We need a support for one end of the air grille that stands under the lowest shelf of a drink vending machine. One goes on each side wall of the cold room, 6,000 a year.

Datum: the wall's face, the grille's rear face, and the height midway between the grille's two end holes. Those holes are 4.6 mm, 48 mm from the wall and 80 mm above and below the datum. The grille's edge starts 40 mm from the wall. The wall is 1 mm steel backed by foam.

The cooling unit is drawn out between the two supports, so stay within 60 mm of the wall. A screwdriver 8 mm thick passes from the front on a line 103 mm above the datum. The floor is 109 mm below it.

On the right, a temperature probe with a 20 x 8 mm foot is glued to the front, 20 mm from the wall. The load is at most 30 N, in cold damp air.

A folded angle joins the two planes at right angles, the wall and the grille. I cut it from 1.5 mm DC01, fold it once and powder coat it against the damp.

The front flange reaches 56 mm from the wall. That gives the grille a 16 mm lap from its edge at 40 mm, and leaves 4 mm to the cooling unit's path. Two 3.2 mm pilot holes at 48 mm take 4.2 mm sheet screws from the front. The flat strip between wall and grille is free for the probe.

The wall flange is 24 mm deep and has two 4.6 mm holes, 13 mm behind the grille's plane and 80 mm above and below the middle.

The bracket is 188 mm tall, so its top lies 94 mm above the datum and the screwdriver passes 5 mm over it. All holes are symmetrical about mid-height. The same piece, turned over, therefore fits the other wall.

CAD program (build123d, mm):

```python
"""Grille bracket. Its origin lies in the wall's face, at the height midway between its screws, and 191 mm in front of the grille's rear face; y runs rearward. The same piece stands on the right, turned over."""

from math import copysign
from build123d import *

CLEAR = {2.9: 3.3, 3: 3.4, 4: 4.5, 4.2: 4.6, 4.8: 5.2, 5: 5.3, 6: 6.6}  # clearance hole for a screw
PILOT = {2.9: 2.3, 4.2: 3.2, 4.8: 3.8}  # pilot hole for a thread-forming screw
COVER = 1
GRILLE_Y = 190
GRILLE_REACH, GRILLE_LAP, GRILLE_SCREW_Z, GRILLE_LAP_TOP = 56, 16, (190, 350), 364  # its brackets leave the cooling unit's width free, and a driver passes over them to the lowest shelf's screws
TRAY_SHEET = 1.5


def across(axis, level):
    return {"x": Plane.YZ.offset(level), "y": Plane.XZ.offset(-level), "z": Plane.XY.offset(level)}[axis]


def grid(us, vs):
    return [(u, v) for u in us for v in vs]


def both(half, middle=0):
    return middle - half, middle + half


def poly(*points):
    """A closed outline; a third number rounds that corner."""
    with BuildSketch() as sketch:
        corners = [p[:2] for p in points]
        area = sum(a[0] * b[1] - b[0] * a[1] for a, b in zip(corners, corners[1:] + corners[:1]))
        Polygon(*(corners if area > 0 else corners[::-1]), align=None)
        for p in points:
            if len(p) > 2 and p[2]:
                fillet(sketch.vertices().sort_by_distance((p[0], p[1], 0))[0], p[2])
    return sketch.sketch


def repeated(sketch, centres):
    face = sketch.face()
    return Sketch([face.moved(Pos(*centre)) for centre in centres])


def discs(centres, diameter):
    with BuildSketch() as sketch:
        Circle(diameter / 2)
    return repeated(sketch, centres)


def bent(thickness, *points, radius=None):
    """A section of bent sheet. The points run along one face, the metal lies to their left, and the inside radius is one thickness unless given."""
    inner, line = radius or thickness, [Vector(p) for p in points]
    ways = [(b - a).normalized() for a, b in zip(line, line[1:])]
    lefts = [Vector(-w.Y, w.X) for w in ways]
    near, far = [(*points[0], 0)], [(*tuple(line[0] + lefts[0] * thickness)[:2], 0)]
    for k in range(1, len(line) - 1):
        outside = ways[k - 1].cross(ways[k]).Z > 0
        mitre = line[k] + (lefts[k - 1] + lefts[k]) * (thickness / (1 + lefts[k - 1].dot(lefts[k])))
        near.append((*points[k], inner + thickness * outside))
        far.append((mitre.X, mitre.Y, inner + thickness * (not outside)))
    return poly(*near, points[-1], tuple(line[-1] + lefts[-1] * thickness)[:2], *far[::-1])


def pad(axis, sketch, start, end, draft=0, mode=Mode.ADD):
    """Extrudes a sketch along an axis from one level to another; with draft it narrows toward the end."""
    plane = across(axis, start)
    way = Vector(*(float(axis == a) for a in "xyz")) * copysign(1, end - start)
    solids = [Solid.extrude(plane * face, way * abs(end - start)) for face in sketch.faces()]
    if draft:
        neutral = Plane(plane.origin, z_dir=way)
        solids = [s.draft([f for f in s.faces() if abs(f.normal_at().dot(way)) < 0.5], neutral, draft) for s in solids]
    add(solids, mode=mode)


def cut(axis, sketch, start, end, draft=0):
    pad(axis, sketch, start, end, draft, Mode.SUBTRACT)


def holes(axis, centres, diameter, start, end):
    cut(axis, discs(centres, diameter), start, end)


GRILLE_BRACKET_SCREWS = grid([GRILLE_Y + 14], GRILLE_SCREW_Z)

t, face, middle = TRAY_SHEET, GRILLE_Y + COVER, sum(GRILLE_SCREW_Z) / 2
with BuildPart() as bracket:
    pad("z", bent(t, (0, face + 24), (0, face), (GRILLE_REACH, face)), *both(GRILLE_LAP_TOP - middle))
    holes("x", [(y, z - middle) for y, z in GRILLE_BRACKET_SCREWS], CLEAR[4.2], 0, t)
    holes("y", grid([GRILLE_REACH - GRILLE_LAP / 2], [z - middle for z in GRILLE_SCREW_Z]), PILOT[4.2], face, face + t)

result = bracket.part
```
